A welded stainless carriage that runs under a greenhouse roof needs a cross member between its two side beams, 150 a year. Take the beams' top face and the carriage's centre line as datum. The beams are 30 mm wide, centred 350 mm to each side, and the member rests on them. Two 30 mm square uprights, centred 250 mm to each side, rise behind it to 30 mm above the beams and are welded to its rear face; together they may hang up to 500 N on it. A gearmotor's mounting plate, level with the beams' top, is welded to its underside near the left beam and adds about 110 N. Fixed hangers cross 86 mm above the datum. The air is wet and carries fertiliser.

The member ends flush with the outsides of the side beams, so it is 2 x 350 + 30 = 730 mm long. Resting on top of them, it needs only two square saw cuts and no fitted ends.

A 30 x 30 x 2 mm tube gives the uprights a flat face over their last 30 mm and the mounting plate a flat underside. Its top stays 56 mm below the hangers.

Strength does not decide the size. If the uprights carried their full 500 N, each would load the tube 100 mm from a beam: 250 N x 100 mm / 1,865 mm³ = 13 MPa. The gearmotor adds only a few MPa.

The material is 304, which TIG-welds to the stainless frame and needs no coating in the wet air. There are no holes; every neighbour is welded on.

The part in OpenSCAD (millimetres):

```openscad
// Middle tube, along x. The origin is the tube's middle, 15 mm above the side beams' top face; z points up.

$fn = 96;

TUBE = 30;
TUBE_WALL = 2;
TUBE_R = 3;
SIDE_X = 350;
MIDDLE_L = 2 * SIDE_X + TUBE;

// A rectangle with round corners; with a wall, the section of a tube.
module pad(w, h, radius, wall = 0) {
    difference() {
        rounded_rectangle(w, h, radius);
        if (wall > 0)
            rounded_rectangle(w - 2 * wall, h - 2 * wall, max(radius - wall, 1));
    }
}

module rounded_rectangle(w, h, radius) {
    offset(r = radius)
        square([w - 2 * radius, h - 2 * radius], center = true);
}

rotate([90, 0, 90])
    linear_extrude(height = MIDDLE_L, center = true)
        pad(TUBE, TUBE, TUBE_R, TUBE_WALL);
```
